The tool flange of a robot wrist turns in two angular-contact bearings, 25 × 42 × 9. Something must clamp their outer rings in the stainless neck and also seal the neck's mouth.

From the wrist's centre, the outer bearing ends at 69 mm and the neck at 86 mm. The neck is 48 mm outside and may be opened to 44 mm beyond the bearing. A hub 30 mm in diameter turns through the middle; a standard lip seal 30 × 37 × 4 runs on it and keeps the oil in. The flange's plate begins at 88 mm.

The tool may pull with 200 N, on top of the bearings' preload. Hot water and release agent reach this place daily. It must come off for service. Make 800 a year.

Clamping, sealing and removal all fit in one threaded ring, M44 × 1.5, turned from stainless 303 because it faces the wash water and sits in a stainless neck.

Its nose is 41 mm outside and 34 inside, so it presses on the outer ring alone and clears the hub by 2 mm. The nose is plain for the first 4 mm, where the neck's thread has its relief; then come 12 mm of thread. The front ends at 85 mm, 1 mm inside the neck and 3 mm short of the turning flange.

A 37 mm pocket, 6 mm deep, takes the 4 mm seal below the surface. About 2.6 mm of wall is left between pocket and thread root, enough for a seal's press fit. Two slots, 4 wide and 1.5 deep, take a face spanner. The thread is fitted with a low-strength sealing threadlocker, since water could otherwise creep along it. It goes all the way round, but only on the front two turns. A medium grade on all 12 mm, at some 8 N/mm², would hold with about 280 N m. That is 7 kN on each slot's flank of barely 5 mm², and the slots would tear before the nut came off.

The model, in build123d:

```python
"""Ring nut. M44 x 1.5; it clamps the outer rings of the flange's bearings and carries their seal."""

import math
from build123d import *

LEAD_IN, EDGE = 0.5, 0.3
BEARINGS = {"698": (8, 19, 6), "6000": (10, 26, 8), "6002": (15, 32, 9), "6201": (12, 32, 10), "7000": (10, 26, 8), "7905": (25, 42, 9)}
NECK = 48
NECK_END = 86
FLANGE_BEARINGS = (25, 60)
NUT_THREAD = 44


def chamfered(profile):
    """The corners of a half section; a third number on a corner is its chamfer."""
    points = []
    for k, corner in enumerate(profile):
        if len(corner) == 2:
            points.append(corner)
            continue
        for other in (profile[k - 1], profile[(k + 1) % len(profile)]):
            share = corner[2] / math.dist(corner[:2], other[:2])
            points.append((corner[0] + (other[0] - corner[0]) * share, corner[1] + (other[1] - corner[1]) * share))
    return points


def turned(profile, at=Plane.XY, mode=Mode.ADD):
    """Revolves a half section into the part that is being built."""
    with BuildSketch(Plane(at.origin, at.x_dir, -at.y_dir)) as half:
        Polygon(*chamfered(profile), align=None)
    revolve(half.sketch, Axis(at.origin, at.z_dir), mode=mode)


def block(size, z0, z1, at=Plane.XY, centre=(0, 0), radius=0, mode=Mode.ADD):
    """Extrudes a rectangle, with round corners if it has a radius."""
    with BuildSketch(at.offset(z0)) as outline:
        with Locations(centre):
            RectangleRounded(*size[:2], radius) if radius else Rectangle(*size[:2])
    extrude(outline.sketch, z1 - z0, dir=at.z_dir, mode=mode)


NUT_FROM = FLANGE_BEARINGS[1] + BEARINGS["7905"][2]
FLANGE_SEAL, FLANGE_SEAL_FROM, NUT_TO, NUT_SLOT = (30, 37, 4), 79, NECK_END - 1, (4, 1.5)


def ring_nut_profile():
    return [(17, NUT_FROM), (20.5, NUT_FROM, EDGE), (20.5, NUT_FROM + 4), (NUT_THREAD / 2, NUT_FROM + 4, 1), (NUT_THREAD / 2, NUT_TO, 1),
            (FLANGE_SEAL[1] / 2, NUT_TO, LEAD_IN), (FLANGE_SEAL[1] / 2, FLANGE_SEAL_FROM), (17, FLANGE_SEAL_FROM)]


with BuildPart() as nut:
    turned(ring_nut_profile())
    block((NECK, NUT_SLOT[0]), NUT_TO - NUT_SLOT[1], NUT_TO, mode=Mode.SUBTRACT)

result = nut.part
```
